- Closes the back of a wall mirror and clamps its glass.
- Seat: a recess 796 mm square in the aluminium frame, 1.2 mm below the frame's rear edge.
- Threads, M3, measured from the centre of the mirror: on each side 372.5 mm out, at 0, ±165 and ±330 mm along. The frame is screwed together from mitred rails, so they may be slightly off.
- In front lies glass, 730 mm square, in sponge edging. Each 3 mm sponge leg has to be squeezed by about 1 mm along the whole edge.
- The wall is 8 mm behind the frame. Two rubber feet are stuck on near the top.
- The whole mirror may weigh 14 kg; everything else in it comes to 10 kg.
- Needed: 300 a year. It comes off when glass or lights are replaced.

The sheet must reach all 20 threads and press evenly, yet weigh less than 4 kg. Aluminium 5052-H32, 1.2 mm thick, weighs 79.4² x 0.12 x 2.68 = 2.0 kg; steel of that thickness would weigh 5.9 kg.

At 1.2 mm it also ends flush with the frame's rear edge. It is 794 mm square, which leaves 1 mm a side in the recess, and its corners have a 2 mm radius.

The 4 mm holes give each M3 screw 0.5 mm all round, for frames that are not quite true. They lie 24.5 mm from the edge, so the metal round them is not weak.

The sheet bows a little between screws, so the sponge is squeezed less there. That remains to be tested on a first frame.

It is laser cut and left flat and bare, with no bends or threads.

CAD program (CadQuery, mm):

```python
"""Back sheet."""

import cadquery as cq

SIDE = 800
GLASS = 730
EDGE_PLAY = 0.5
CUSHION_WEB = 2
BACK, BACK_T, BACK_HOLES = 794, 1.2, [165 * n for n in range(-2, 3)]
M3_CLEAR = 4
GLASS_EDGE = (SIDE - GLASS) / 2
WEB = GLASS_EDGE - CUSHION_WEB - EDGE_PLAY
BACK_LINE = WEB - 5

line = SIDE / 2 - BACK_LINE
holes = [(x, a) for x in (-line, line) for a in BACK_HOLES]
holes += [(a, y) for y in (-line, line) for a in BACK_HOLES]

result = (
    cq.Workplane("XY")
    .box(BACK, BACK, BACK_T, centered=(True, True, False))
    .edges("|Z")
    .fillet(2)
    .faces(">Z")
    .workplane(origin=(0, 0, 0))
    .pushPoints(holes)
    .hole(M3_CLEAR)
)
```
